- Stops a sliding valve spool at the end of its travel, about 195 times a minute shared between two bumpers; 2,000 a year.
- Sits in a blind socket in an end cap: 16 mm deep, tapering from 22.95 mm at the mouth to 21.4 at the floor.
- A sleeve with a 20 mm bore stands 0.15 mm in front of the cap.
- The spool, 20 mm across and 0.17 kg, must stop 6 mm in front of the socket's mouth.
- Pilot air enters the bore through 3 mm holes, 3.5 mm in front of the mouth, and must reach the spool's end even when it rests on the bumper.
- Force at rest: 270 N, from air at 8.6 bar. Damp, slightly oily air.

Repeated blows in oily air call for a tough elastomer, so I injection mould it in polyurethane (TPU).

The body follows the socket's taper about 0.1 mm oversize on the radius, and presses in without glue. At the mouth it steps down from 23.2 mm to a 15 mm nose. That shoulder is wider than the sleeve's 20 mm bore, so the bumper can't work its way out.

The nose brings the total length to 22 mm and narrows to 14. Around it a ring at least 2.5 mm wide stays open to the pilot air. With the spool resting on the nose, the air still has π × (10² - 7²) = 160 mm² to push on, or 138 N to start it.

It is hollow from behind, with walls of 3 to 4 mm. That lets it give under the blow and cool evenly in the mould, and the tapers inside and out release it.

The model, in OpenSCAD:

```openscad
// Spool bumper, nose up; z = 0 is the socket's floor, 16 mm behind its mouth.

$fn = 96;

PORT_PITCH = 16;
SLEEVE_L = 128;
SPOOL_L = 100;
CAP_SOCKET_D = 23;
CAP_SOCKET = 16;
eps = 0.01;

// A round body from its outline [r, z].
module turned(outside) {
    ends = [[0, outside[len(outside) - 1][1]], [0, outside[0][1]]];
    rotate_extrude()
        polygon(concat(outside, ends));
}

SPOOL_BUMPER_L = SLEEVE_L / 2 + CAP_SOCKET - (SPOOL_L + PORT_PITCH) / 2;

r = CAP_SOCKET_D / 2;

difference() {
    turned([[r - 0.7, 0], [r + 0.1, CAP_SOCKET], [7.5, CAP_SOCKET], [7, SPOOL_BUMPER_L]]);
    turned([[r - 3.7, -eps], [r - 3.7, 0], [r - 4, CAP_SOCKET - 4], [4.2, CAP_SOCKET - 2], [4, SPOOL_BUMPER_L - 3]]);
}
```
